- The left half of the housing round a robot's mast. An inner column carries the head; this is cover and weather skin only.
- Datum: the mast's axis and the housing's foot. The housing is 520 mm high.
- The right half meets it on the centre plane. A 5 mm top plate closes it, under a round collar of 278 mm diameter.
- Front: a touch screen with its surround needs a flat face 137 mm ahead of the axis and an opening 244 × 396 mm, centred 312 mm above the foot.
- The screen's four screws, on a 100 mm square about the same centre, are driven from behind. Blind grommets for 16 mm holes then shut the driver's way in against rain.
- A laser scanner needs the front free up to 100 mm above the foot, from 30 mm ahead of the axis forward.
- Rain, sun, hands. 200 a year.

The screen wants a flat front and the collar a round top, so the mast is a D: flat ahead, a half circle of 137 mm radius behind. It carries no head load, so 2 mm of 5052 is enough, and that alloy folds and welds well.

With the joint on the centre plane, each half is an open shape: one fold at the front corner, 6 mm outside radius, and one rolled back. A closed D would not come off the press brake. The seams are short in front, because the screen's opening takes most of the height, and they are dressed flush after welding.

All openings are cut in the flat. This half has its share of the screen's window, the notch for the scanner, and two 16 mm holes in the back through which a long driver reaches the screen's screws. Only 10 mm of sheet remains above the window, so the top plate is welded in to hold it straight. White powder coat finishes it.

The model, in build123d:

```python
"""Left mast half. x points to the rear and y to the right, from the mast's axis; z counts from the ground, so the housing's foot lies at z = 740."""

from math import sqrt
from build123d import *

PLINTH_Z = 738
MAST_R, MAST_WALL, MAST_CORNER, MAST_TOP, CHIN_Z = 137, 2, 6, 1260, 840
NOTCH_X = -30
MAST_FOOT_Z = PLINTH_Z + 2
SCREEN_Z = 1052
BEZEL = (244, 396)
VESA = 100


def span(x, y, z):
    """A block between two values on each axis."""
    return Solid.make_box(x[1] - x[0], y[1] - y[0], z[1] - z[0], Plane((x[0], y[0], z[0])))


def rod(at, along, d, length):
    """A cylinder that starts at a point."""
    return Solid.make_cylinder(d / 2, length, Plane(at, z_dir=along))


def corners(a, b, z=0):
    """Spots at the corners of a centred rectangle."""
    return [(i * a / 2, j * b / 2, z) for i in (-1, 1) for j in (-1, 1)]


def bore(spot, d, depth=8):
    """A hole through a shell at a plane on its outside."""
    return rod(spot.origin + spot.z_dir * 2, -spot.z_dir, d, depth + 2)


def mast_plan(inside=0):
    """The mast's D section, or that much smaller."""
    with BuildSketch(mode=Mode.PRIVATE) as s:
        Circle(MAST_R - inside)
        Rectangle(MAST_R - inside, 2 * (MAST_R - inside), align=(Align.MAX, Align.CENTER))
        fillet(s.vertices().group_by(Axis.X)[0], MAST_CORNER - inside)
    return s.sketch


SCREEN_PORT = 16
SCREEN_PORTS = [Plane((x, y, SCREEN_Z + z), z_dir=(x, y, 0)) for y, z, _ in corners(VESA, VESA) for x in [sqrt(MAST_R**2 - y**2)]]

with BuildPart() as p:
    with BuildSketch(Plane.XY.offset(MAST_FOOT_Z)):
        add(mast_plan())
        add(mast_plan(MAST_WALL), mode=Mode.SUBTRACT)
        with Locations((0, -0.05)):  # the seams are welded and dressed flush
            Rectangle(400, 200, align=(Align.CENTER, Align.MIN), mode=Mode.SUBTRACT)
    extrude(amount=MAST_TOP - MAST_FOOT_Z)
    add(span((-200, NOTCH_X), (-200, 200), (700, CHIN_Z)), mode=Mode.SUBTRACT)
    with BuildSketch(Plane.YZ.offset(-MAST_R)):
        with Locations((0, SCREEN_Z)):
            RectangleRounded(*BEZEL, 4)
    extrude(amount=MAST_WALL, mode=Mode.SUBTRACT)
    add([bore(port, SCREEN_PORT) for port in SCREEN_PORTS[:2]], mode=Mode.SUBTRACT)

result = p.part
```
